A robot's wrist tilts about an axis that a reducer carries on one side; this part is the fixed journal on the other side. It mounts on the left face of the wrist housing, which is 112 mm across with a 70 mm bore. Measured outward from that face, the tilting case brings a 6910 bearing (50 × 72 × 12 mm) at 22 to 34 mm and a lip seal for a 55 mm shaft at 14 to 22 mm, and nothing of the case comes closer than 14 mm. A driven shaft passes through the middle on two 6904 bearings (20 × 37 × 9 mm), at −6 to 3 mm and at 25 to 34 mm. The journal bears up to 5 kN across its axis while the wrist swings ±125° at up to 250°/s. Make 500 a year.

Everything here shares one axis, so the part is turned, and its bearing seats and seal track are ground.

A spigot centres it in the housing's 70 mm bore, and a flange of 104 mm takes six M6 screws on an 88 mm circle. The flange is 6.5 mm thick; with 6 mm screw heads on it, 1.5 mm remains to the tilting case.

The 5 kN act 21.5 mm in front of the flange, which makes 108 N m. At the root, 55 mm outside and 32 mm inside, that is 108,000/14,460 = 7.5 MPa, so plain C45 is ample. The seal rubs at only 0.12 m/s, 250°/s on a 27.5 mm radius, so its track is ground but not hardened.

Inside, a rib of 32 mm bore separates the two 37 mm seats and gives each outer ring a shoulder. Around the outer seat 6.5 mm of wall remains under the large bearing.

CAD program (build123d, mm):

```python
"""Trunnion. z runs outward along its axis; the left face of the wrist housing lies at z = 52."""

import math
from collections import namedtuple
from build123d import *

Seat = namedtuple("Seat", "plane d depth core above fine lead", defaults=(0, 0, 0, False, 0))  # round face or bore; core: the hole that is there before; fine: held to IT7; lead: depth of its chamfer
Spigot = namedtuple("Spigot", "plane d depth around lead", defaults=(0,))  # the plane lies on its end; around: the diameter that is cleared
Underside = namedtuple("Underside", "plane d depth width")  # the back of a flange that is depth thick, faced in to the diameter d
Recess = namedtuple("Recess", "d z0 z1 inside", defaults=(False,))  # a groove in a turned piece
Flat = namedtuple("Flat", "plane width height depth corner above")  # face or pocket with round corners
Holes = namedtuple("Holes", "plane points d depth kind pitch", defaults=("drill", 0))  # drill, flat, bore, ream, tap, tap through
Bolts = namedtuple("Bolts", "plane points m grip length")  # the plane is the joint face; the heads bear grip above it
Round = namedtuple("Round", "outside inside", defaults=((),))  # (diameter, z) along a turned piece
Seal = namedtuple("Seal", "shaft d width rubber")  # lip seal DIN 3760; its lip looks to +z, toward the grease
X, Y, Z = Vector(1, 0, 0), Vector(0, 1, 0), Vector(0, 0, 1)


def facing(normal, x=0, y=0, z=0):
    return Plane((x, y, z), x_dir=Y if abs(normal.X) > 0.9 else X, z_dir=normal)


def polar(r, angle):
    return (r * math.cos(math.radians(angle)), r * math.sin(math.radians(angle)))


def circle(pcd, count, start=0):
    return tuple(polar(pcd / 2, start + 360 * k / count) for k in range(count))


def corners(a, b, x=0, y=0):
    return tuple((x + i * a, y + j * b) for i, j in ((-1, -1), (1, -1), (1, 1), (-1, 1)))


def steps(z, *lands):
    """(diameter, z) points of lands, each given as (diameter, z of its far end)."""
    points = []
    for d, end in lands:
        points, z = points + [(d, z), (d, end)], end
    return tuple(points)


LEAD_IN = 0.5  # at 45 degrees, on turned edges
SEAT_LEAD = 1
LEAD_SLOPE = math.tan(math.radians(30))
END_PLAY = 0.2  # between the large bearing's inner ring and its shoulder; half of it at the outer 6904
PLAY = 0.04  # off the shaft of a pilot
TIGHT = 0.01  # taken off the 50 mm seat, so that the large bearing's inner ring slides on
BACKLASH, GEAR_BACKLASH = 0.05, 0.07  # off each tooth of a spline or mitre gear, and of a spur gear
SPLINE_PLAY = 0.03
PITCH = {3: 0.5, 4: 0.7, 5: 0.8, 6: 1, 8: 1.25, 10: 1.5, 12: 1.75, 16: 2, 20: 2.5}
CLEARANCE = {3: 3.4, 4: 4.5, 5: 5.5, 6: 6.6, 8: 9, 10: 11, 12: 13.5, 16: 17.5, 20: 22}
SEALS = {"Guard tube seal": Seal(80, 100, 10, "NBR"), "Wrist seal": Seal(55, 72, 8, "NBR"), "Roll gear seal": Seal(55, 72, 8, "FKM"),
         "Twist drive seal": Seal(35, 47, 7, "FKM"), "Bend gear seal": Seal(22, 32, 7, "FKM"), "Bend spindle seal": Seal(18, 24, 4, "FKM")}
DRUM_HALF = 52
TRUNNION_SEAT = facing(Y, y=DRUM_HALF)
TRUNNION_BOLTS = Bolts(TRUNNION_SEAT, circle(88, 6), 6, 6.5, 20)
TRUNNION = Round(steps(46, (70 - PLAY, 52), (104, 58.5), (SEALS["Wrist seal"].shaft, 74 - END_PLAY), (50 - TIGHT, 86)), steps(46, (37, 55), (32, 77 - END_PLAY / 2), (37, 86)))


def outline(points, r=0):
    with BuildSketch() as sketch:
        area = sum(a[0] * b[1] - a[1] * b[0] for a, b in zip(points, (*points[1:], points[0])))
        Polygon(*(points if area > 0 else points[::-1]), align=None)
        if r:
            fillet(sketch.vertices(), r)
    return sketch.sketch


def rectangle(x0, x1, y0, y1, r=0):
    return outline(((x0, y0), (x1, y0), (x1, y1), (x0, y1)), r)


def half_tooth(module, count, r, thinner):
    """Half the angle of an involute tooth of 20 degrees at radius r."""
    pitch, pressure = module * count / 2, math.radians(20)
    there = math.acos(min(1, pitch * math.cos(pressure) / r))
    return math.degrees((math.pi * module / 2 - thinner) / (2 * pitch) + math.tan(pressure) - pressure - math.tan(there) + there)


def thinning(teeth):
    return GEAR_BACKLASH if teeth.module > 1 else BACKLASH


def flank(module, count, middle, side, thinner):
    """Four points from root to tip on one side of the tooth gap that lies at the angle middle."""
    pitch = module * count / 2
    root, tip = pitch - 1.25 * module, pitch + 1.1 * module
    start = max(root + 0.1 * module, pitch * math.cos(math.radians(20)))
    return [polar(r, middle + side * (180 / count - half_tooth(module, count, r, thinner))) for r in (root, start, (start + tip) / 2, tip)]


def toothed(module, count, gaps, thinner=BACKLASH):
    """The closed line through the tooth gaps at these angles."""
    edges = []
    for here, following in zip(gaps, gaps[1:] + gaps[:1]):
        a, b = flank(module, count, here, -1, thinner), flank(module, count, here, 1, thinner)
        edges += [Edge.make_three_point_arc(*a[:0:-1]), Edge.make_line(a[1], a[0]), Edge.make_line(a[0], b[0]), Edge.make_line(b[0], b[1]),
                  Edge.make_three_point_arc(*b[1:]), Edge.make_line(b[3], flank(module, count, following, -1, thinner)[3])]
    return Wire(edges)


def spline_points(count):
    """Outline of a splined bore of module 1."""
    side = [(r, half_tooth(1, count, r, BACKLASH - 2 * SPLINE_PLAY)) for r in (count / 2 + v for v in (-0.55, 0, 0.55, 1.1))]
    return [polar(r, 360 * k / count + a) for k in range(count) for r, a in [(r, -a) for r, a in side] + side[::-1]]


def section(turned):
    """(r, z) corners of a turned piece, up the outside and down the inside, with a lead-in on every outer edge."""
    inside = turned.inside or ((0, turned.outside[0][1]),)
    if inside[-1][1] < turned.outside[-1][1]:
        inside = (*inside, (0, inside[-1][1]), (0, turned.outside[-1][1]))
    ring = [Vector(d / 2, z) for d, z in dict.fromkeys((*turned.outside, *inside[::-1]))]
    points = []
    for before, here, after in zip(ring[-1:] + ring, ring, ring[1:] + ring[:1]):
        a, b = here - before, after - here
        deep_drilled = here.X == min(p.X for p in ring) and min(abs(here.Y - turned.outside[k][1]) for k in (0, -1)) > 60
        if here.X > 0 and a.normalized().cross(b.normalized()).Z > 0.99 and min(a.length, b.length) > 1.9 * LEAD_IN and not deep_drilled:
            points += [here - a.normalized() * LEAD_IN, here + b.normalized() * LEAD_IN]
        else:
            points.append(here)
    return [(p.X, p.Y) for p in points]


def boss(plane, d, z0, z1, points=((0, 0),), mode=Mode.ADD):
    with Locations(*[plane.location * Pos(x, y, (z0 + z1) / 2) for x, y in points]):
        Cylinder(d / 2, abs(z1 - z0), mode=mode)


def bore(plane, d, z0, z1, points=((0, 0),)):
    boss(plane, d, z0, z1, points, Mode.SUBTRACT)


def pad(plane, sketch, z0, z1, draft=0, mode=Mode.ADD):
    extrude(plane.offset(z0) * sketch, z1 - z0, dir=plane.z_dir, taper=draft, mode=mode)


def pocket(plane, sketch, z0, z1):
    pad(plane, sketch, z0, z1, mode=Mode.SUBTRACT)


def spin(points, plane=Plane.XY, mode=Mode.ADD):
    """Revolves (r, z) points about the plane's normal."""
    revolve(plane * (Plane.XZ * outline(tuple(points))), Axis(plane.origin, plane.z_dir), mode=mode)


def cut_teeth(teeth):
    """A tooth points toward +x."""
    line = toothed(teeth.module, teeth.count, [360 * (k + 0.5) / teeth.count for k in range(teeth.count)], thinning(teeth))
    pocket(Plane.XY, Face(Wire.make_circle(teeth.module * (teeth.count / 2 + 2)), [line]), teeth.z0, teeth.z1)


def cut_spline(count, z0, z1):
    pocket(Plane.XY, outline(spline_points(count)), z0, z1)


def keyway_depth(d, height):
    return d / 2 + 0.4 * height + 0.3


def cut_keyway(d, width, z0, z1, height=None):
    pocket(Plane.XY, rectangle(0, keyway_depth(d, height or width), -width / 2, width / 2), z0, z1)


def flat_outline(flat):
    with BuildSketch() as sketch:
        if flat.height > 2 * flat.corner:
            RectangleRounded(flat.width, flat.height, flat.corner)
        else:
            SlotOverall(flat.width, flat.height)
    return sketch.sketch


def tap_drill(holes):
    """Diameter and depth of the hole that is drilled before a tap, and how deep the tap goes."""
    pitch = holes.pitch or PITCH[holes.d]
    thread = holes.depth + (2 * pitch if holes.kind == "tap through" else 0)
    per_mm = 10 if holes.d - pitch < 13 else 2  # stock drills
    return round((holes.d - pitch + 0.01) * per_mm) / per_mm, thread + 2 * pitch, round(thread, 2)


def hole_section(holes):
    r = holes.d / 2
    if holes.kind.startswith("tap"):
        d, depth, thread = tap_drill(holes)
        return ((0, 0), (r, 0), (r, -thread), (d / 2, -thread), (d / 2, -depth), (0, -depth))
    if holes.kind == "bore":
        return ((0, 0), (r + SEAT_LEAD * LEAD_SLOPE, 0), (r, -SEAT_LEAD), (r, -holes.depth), (0, -holes.depth))
    return ((0, 0), (r, 0), (r, -holes.depth), (0, -holes.depth))


def machine(features):
    """Cuts faces, bores and pockets, and then all the holes."""
    drilled = []
    for f in features:
        if isinstance(f, Seat) and f.lead:
            spin(((0, f.above), (f.d / 2 + (f.lead + f.above) * LEAD_SLOPE, f.above), (f.d / 2, -f.lead), (f.d / 2, -f.depth), (0, -f.depth)), f.plane, Mode.SUBTRACT)
        elif isinstance(f, Seat):
            bore(f.plane, f.d, -f.depth, f.above)
        elif isinstance(f, Spigot):
            spin(dict.fromkeys(((f.d / 2 - f.lead * LEAD_SLOPE, 0), (f.around / 2, 0), (f.around / 2, -f.depth), (f.d / 2, -f.depth), (f.d / 2, -f.lead))), f.plane, Mode.SUBTRACT)
        elif isinstance(f, Underside):
            spin(corners(f.d / 4, f.width / 2, 0.75 * f.d, -f.depth - f.width / 2), f.plane, Mode.SUBTRACT)
        elif isinstance(f, Recess):
            spin(((f.d / 2, f.z0), (f.d / 2, f.z1), (0 if f.inside else f.d, f.z1), (0 if f.inside else f.d, f.z0)), mode=Mode.SUBTRACT)
        elif isinstance(f, Flat):
            pocket(f.plane, flat_outline(f), -f.depth, f.above)
        else:
            hole = Solid.revolve(Plane.XZ * outline(hole_section(f)).face(), 360, Axis.Z)
            drilled += [f.plane.location * Pos(x, y) * hole for x, y in f.points]
    if drilled:
        add(drilled, mode=Mode.SUBTRACT)


TRUNNION_HOLES = [Holes(facing(-Z, z=DRUM_HALF), TRUNNION_BOLTS.points, CLEARANCE[6], 9)]
turned = TRUNNION
features = TRUNNION_HOLES
teeth = None
spline = None
keyway = None

with BuildPart() as part:
    spin(section(turned))
    machine(features)
    if teeth:
        cut_teeth(teeth)
    if spline:
        cut_spline(spline.count, spline.z0, spline.z1)
    if keyway:
        cut_keyway(*keyway)

result = part.part
```
